The shank of a left leg exoskeleton needs a rigid half-shell that keeps it beside the calf. Datum: the shank tube's axis and the knee axis; x inward to the leg, y forward, z down, in mm.

Four 2.9 mm tapping screws enter bosses that end at x 15.5, at y ±14, z 176 and 196. The leg, with a 5 mm soft lining, fills the space from x 18 and from y −42; the calf is about 355 round. A 30 mm lacing dial on an M3 screw sits on the outer side at y 45, z 118, with its seat 10 above the shell's inner face. The lining, 80 wide and centred at z 130, is held by tapes that must pass through the back.

About 3 kg of hardware swings with it: allow 60 N. Stay between z 85 and 290. Rain and sweat. 100 a year.

The shape follows a leg, carries a raised dial seat and exists in two hands. At 100 a year that suits sintered PA12, which needs no tool.

With 60 N to carry, a 2.5 mm wall will do, and it can flex a little at its free edge. The weak place is the corner between side wall and back, where the calf tries to open the shell. A raised band and a thicker finger across it stiffen that corner only.

The shell is about 195 mm high and narrows toward the ankle. A wing reaches forward from the side wall to the dial, whose screw is countersunk from inside, away from the leg. Three slots, 4 mm wide and 44 mm high, pass the lining's tapes. They lie in a shallow recess, so that the tapes stand out less. The four screw holes are 3.4 mm.

The part in FreeCAD (millimetres):

```python
"""Calf shell left. Here z runs up from the knee axis, so that the brief's z 130 is z -130.
The shell is drawn for the right leg, with the leg toward -x, and mirrored at the end."""

import math
import FreeCAD as App
import Part
from FreeCAD import Vector

X, Y, Z = Vector(1, 0, 0), Vector(0, 1, 0), Vector(0, 0, 1)
SIDE = (App.Rotation(Vector(1, 1, 1), 120), X)
FRONT = (App.Rotation(X, 90), Y)
PLAN = (App.Rotation(), Z)
HOUSING_X = 15
CALF_T = 2.5
SHELL_SCREWS = [(y, z) for y in (-14, 14) for z in (176, 196)]
CALF_SHELL = [(-88, 45, 27, 56, 62, 44), (-160, 45, 27, 56, 62, 44), (-222, 44, 26, 54, 61, 40), (-284, 42, 24, 50, 60, 36)]
CALF_EDGE = [(0, -88), (-138, -88, 22), (-138, -150, 200), (-116, -284, 22), (0, -284)]
SHELL_FRONT = 22
CUFF_Z = -130
DIAL_Y = 45
DIAL_D = 30
DIAL_SEAT = 10


def polar(r, angle, about=(0, 0)):
    return (about[0] + r * math.cos(math.radians(angle)), about[1] + r * math.sin(math.radians(angle)))


def make_wire(runs):
    """A wire of lines (two points) and arcs (three), end to end."""
    edges = []
    for run in runs:
        points = [Vector(*p) for p in run]
        curve = Part.LineSegment(*points) if len(points) == 2 else Part.Arc(*points)
        edges.append(curve.toShape())
    return Part.Wire(edges)


def outline(corners):
    """A polygon; a third number rounds that corner."""
    rounds = []
    for before, corner, after in zip(corners[-1:] + corners[:-1], corners, corners[1:] + corners[:1]):
        p = Vector(*corner[:2])
        if len(corner) > 2:
            r = corner[2]
            u = (Vector(*before[:2]) - p).normalize()
            v = (Vector(*after[:2]) - p).normalize()
            half = u.getAngle(v) / 2
            middle = (u + v).normalize()
            run = r / math.tan(half)
            rounds.append([p + u * run, p + middle * (r / math.sin(half) - r), p + v * run])
        else:
            rounds.append([p])
    runs = []
    for points, following in zip(rounds, rounds[1:] + rounds[:1]):
        if len(points) == 3:
            runs.append(points)
        runs.append([points[-1], following[0]])
    return make_wire(runs)


def panel(u0, u1, v0, v1, r):
    return outline([(u0, v0, r), (u1, v0, r), (u1, v1, r), (u0, v1, r)])


def walk(start, heading, path, aside=0):
    """Lines (two points) and arcs (three) of a path, or of its parallel to the left.
    A number in the path is a straight; (radius, angle) turns left, or right if the angle is negative."""
    at, runs = polar(aside, heading + 90, start), []
    for move in path:
        if isinstance(move, tuple):
            hand = math.copysign(1, move[1])
            r = move[0] - hand * aside
            centre = polar(r, heading + 90 * hand, at)
            runs.append([at, *(polar(r, heading - 90 * hand + move[1] * k, centre) for k in (0.5, 1))])
            heading += move[1]
        else:
            runs.append([at, polar(move, heading, at)])
        at = runs[-1][-1]
    return runs


def slot(x, z0, z1, w):
    """An upright slot; z0 and z1 are the centres of its round ends."""
    return make_wire(walk((x + w / 2, z0), 90, [z1 - z0, (w / 2, 180), z1 - z0, (w / 2, 180)]))


def band(start, heading, path, t):
    """The edge view of a strip t thick whose middle follows the path."""
    left, right = walk(start, heading, path, t / 2), walk(start, heading, path, -t / 2)
    back = [run[::-1] for run in right[::-1]]
    return make_wire(left + [[left[-1][-1], back[0][0]]] + back + [[back[-1][-1], left[0][0]]])


def prism(view, wire, a, b):
    """Extrudes a profile from a to b: SIDE (y, z) along x, FRONT (x, z) along y, PLAN (x, y) along z."""
    turn, way = view
    face = Part.Face(wire)
    face.Placement = App.Placement(way * a, turn)
    return face.extrude(way * (b - a))


SHELL_X = -HOUSING_X - 0.5  # the shell's outer face, on the housing's bosses


def section(z, depth, corner, flat, r, sweep):
    path = [SHELL_FRONT + depth - CALF_T / 2 - corner, (corner, -90), flat, (r, -sweep)]
    return band((SHELL_X - CALF_T / 2, SHELL_FRONT), -90, path, CALF_T).translated(Vector(0, 0, z))


def make_calf_shell_right():
    _, depth, corner, flat, _, _ = CALF_SHELL[1]
    slots_x = SHELL_X - corner - flat + 12

    cuff = Part.makeLoft([section(*row) for row in CALF_SHELL], True, False, False, 8)
    edge = [(x, z + 0.5 * math.copysign(1, abs(z) - 100), *r) for x, z, *r in CALF_EDGE]
    cuff = cuff.common(prism(FRONT, outline(edge), -100, 100))

    # the raised bracket that stiffens the corner, and its finger
    start = polar(corner + 2.2, -14, (SHELL_X - CALF_T / 2 - corner, corner + CALF_T / 2 - depth))
    cuff = cuff.fuse(prism(PLAN, band(start, -104, [(corner + 2.2, -56)], 3.4), -204, -108))
    cuff = cuff.fuse(prism(PLAN, band(start, -104, [(corner + 2.2, -76), 10], 5.4), -184, -164))

    # the wing for the lacing dial
    wing = outline([(SHELL_FRONT - 1, CUFF_Z - 40), (DIAL_Y + 19, CUFF_Z - 20, 14),
                    (DIAL_Y + 19, CUFF_Z + 38, 14), (SHELL_FRONT - 1, CUFF_Z + 40)])
    cuff = cuff.fuse(prism(SIDE, wing, SHELL_X - CALF_T + 0.1, SHELL_X + 0.3))
    cuff = cuff.fuse(Part.makeCylinder((DIAL_D - 6) / 2, DIAL_SEAT - CALF_T, Vector(SHELL_X, DIAL_Y, CUFF_Z + 12), X))
    cuff = cuff.removeSplitter()

    at, d = Vector(SHELL_X - CALF_T + 0.1, DIAL_Y, CUFF_Z + 12), 3.4
    head = 1.12 * math.floor(d)  # seat of an ISO 10642 head
    cuff = cuff.cut(Part.makeCylinder(d / 2, DIAL_SEAT, at, X))
    cuff = cuff.cut(Part.makeCone(head, d / 2, head - d / 2, at, X))

    cuff = cuff.cut(prism(FRONT, panel(slots_x - 19, slots_x + 19, CUFF_Z - 24, CUFF_Z + 24, 2), -depth - 5, 0.8 - depth))
    for x in (slots_x - 16, slots_x - 2, slots_x + 16):  # strap slots
        cuff = cuff.cut(prism(FRONT, slot(x, CUFF_Z - 20, CUFF_Z + 20, 4), -depth - 5, 10 - depth))
    for y, z in SHELL_SCREWS:
        cuff = cuff.cut(Part.makeCylinder(3.4 / 2, 25, Vector(0, y, -z), -X))
    return cuff.removeSplitter()


result = make_calf_shell_right().mirror(Vector(0, 0, 0), X)
Part.show(result)
```
